The rim of a mesh tyre is built from two pieces back to back on a central disc. Each clamps one edge of the mesh. Datum: wheel axis and the disc's middle plane.

- Disc: 2.5 mm thick, out to 195 mm radius, with 32 rivets of 4 mm on a 372 mm circle.
- Mesh edge: lies on a cone at 50° to the axis, from radius 220.4 mm at z 87.7 inward over at least 20 mm.
- Sixteen M3 countersunk screws pass square through it, 10 mm in from the cone's wide end and in line with every second rivet. Heads must lie flush.
- Load: up to 770 N from the tyre, and 54 N m of drive torque.
- Sand and scuffing.
- Eight a year, all alike.

Round, thin and wanted eight times a year, this is a spinning job: one chuck makes them all. 5052 sheet, 2 mm thick, forms well.

The profile starts with a flat flange from 178 mm radius, which lies on the disc and takes the rivets. It turns into a barrel of about 197 mm radius, then flares at 50° into the lip that lies on the mesh. The piece widens all the way from flange to lip, so it slips off the chuck.

The lip is about 29 mm long and covers the clamped 20 mm with some to spare. Each M3 screw carries little: 54 N m at 213 mm radius is 250 N, or 16 N apiece. The tyre's 770 N counts for more: if the four screws nearest the ground take it all, that is 190 N apiece, still little beside the 2 kN or so that a stainless M3 bears in shear. Their heads set the sheet's thickness. The countersink, 6.8 mm across, uses 1.7 of the 2 mm, so thinner sheet would leave the heads proud. All holes are drilled in a jig, which keeps screws and rivets in line, and the piece is then painted.

The part in CadQuery (millimetres):

```python
"""Rim half."""

from math import cos, radians, sin, tan
import cadquery as cq

TYRE_MID_R, TYRE_HALF = 294, 114.5
STRANDS = 192
LAY = 0.25  # degrees round the wheel for each degree round the section: 42 degrees at the crown
CELL = 180 / STRANDS / LAY  # degrees round the section from one crossing to the next
BEAD_ANGLE = 130
RIM_T, RIM_FLANGE_R, RIM_R, RIM_LIP, SPUN_BEND = 2, 178, 197, 28, 4
RIM_RIVETS, RIM_RIVET_R = 32, 186
BEAD_SCREWS = 16
BEAD_SCREW_AT = 36 * CELL
RIM_TURN = 180 / STRANDS  # degrees from the hub: the screws of both beads then lie in line, in openings of the mesh
DISC_T = 2.5
CLEAR = {3: 3.4, 4: 4.5, 5: 5.5, 6: 6.6, 8: 9, 10: 11, 12: 13}
RIVET_HOLE = 4.1
COUNTERSINK = {3: 6.8, 8: 18}  # for ISO 10642


def sheet_section(points, thickness, radius, plane="XZ"):
    """The section of bent or spun sheet, from the corners of its middle line and the inside radius."""
    middle = [cq.Vector(*point) for point in points]
    section = cq.Workplane(plane)
    for line in (middle, middle[::-1]):  # out along one side, back along the other
        ways = [(b - a).normalized() for a, b in zip(line, line[1:])]
        sides = [cq.Vector(way.y, -way.x) * (thickness / 2) for way in ways]
        start, end = line[0] + sides[0], line[-1] + sides[-1]
        if section.ctx.pendingEdges:
            section = section.lineTo(start.x, start.y)
        else:
            section = section.moveTo(start.x, start.y)
        for corner, way, next_way, side, next_side in zip(line[1:-1], ways, ways[1:], sides, sides[1:]):
            setback = (radius + thickness / 2) * tan(way.getAngle(next_way) / 2)
            a = corner - way * setback + side
            b = corner + next_way * setback + next_side
            section = section.lineTo(a.x, a.y).tangentArcPoint((b.x, b.y), relative=False)
        section = section.lineTo(end.x, end.y)
    return section.close()


def carcass(angle, depth=0.0, slant=0.0):
    """(radius, z) at an angle from the crown, a depth under the mesh's outside, and a slant further along the tangent."""
    r, a = TYRE_HALF - depth, radians(angle)
    return TYRE_MID_R + r * cos(a) - slant * sin(a), r * sin(a) + slant * cos(a)


def bead(depth, slant):
    return carcass(BEAD_ANGLE, depth, slant)


def on_strand(angle, depth, shift=0.0):
    """Beyond the bead's angle a strand runs on along the cone of the rim's lip."""
    r, z = carcass(min(angle, BEAD_ANGLE), depth, TYRE_HALF * radians(max(angle - BEAD_ANGLE, 0)))
    turn = radians(LAY * angle + shift)
    return cq.Vector(r * cos(turn), r * sin(turn), z)


def opening(angle, depth=0.0):
    """The middle of an opening in the mesh."""
    at, under = (on_strand(angle, depth + more, shift=180 / STRANDS) for more in (0, 1))
    return cq.Plane(origin=at, normal=at - under)


RIM_LINE = [(RIM_FLANGE_R, (DISC_T + RIM_T) / 2), (RIM_R, (DISC_T + RIM_T) / 2), bead(-RIM_T / 2, RIM_LIP), bead(-RIM_T / 2, -1)]

part = sheet_section(RIM_LINE, RIM_T, SPUN_BEND).revolve(360, (0, 0, 0), (0, 1, 0))

rivet_holes = (
    cq.Workplane("XY", origin=(0, 0, DISC_T / 2 + RIM_T))
    .polarArray(RIM_RIVET_R, 0, 360, RIM_RIVETS)
    .circle(RIVET_HOLE / 2)
    .extrude(-RIM_T)
)
part = part.cut(rivet_holes)

# The bead screws pass through openings of the mesh, so that they clamp and drive it.
seat = opening(BEAD_SCREW_AT, depth=-RIM_T - 1)
sink = COUNTERSINK[3] / 2 + 1
countersink = cq.Solid.makeCone(sink, 0, sink, seat.origin, seat.zDir * -1)
screw_hole = (
    cq.Workplane(opening(BEAD_SCREW_AT, depth=-2 * RIM_T))
    .circle(CLEAR[3] / 2)
    .extrude(-3 * RIM_T)
    .union(cq.Workplane(obj=countersink))
)
for k in range(BEAD_SCREWS):
    part = part.cut(screw_hole.rotate((0, 0, 0), (0, 0, 1), 360 * k / BEAD_SCREWS - RIM_TURN))

result = part
```
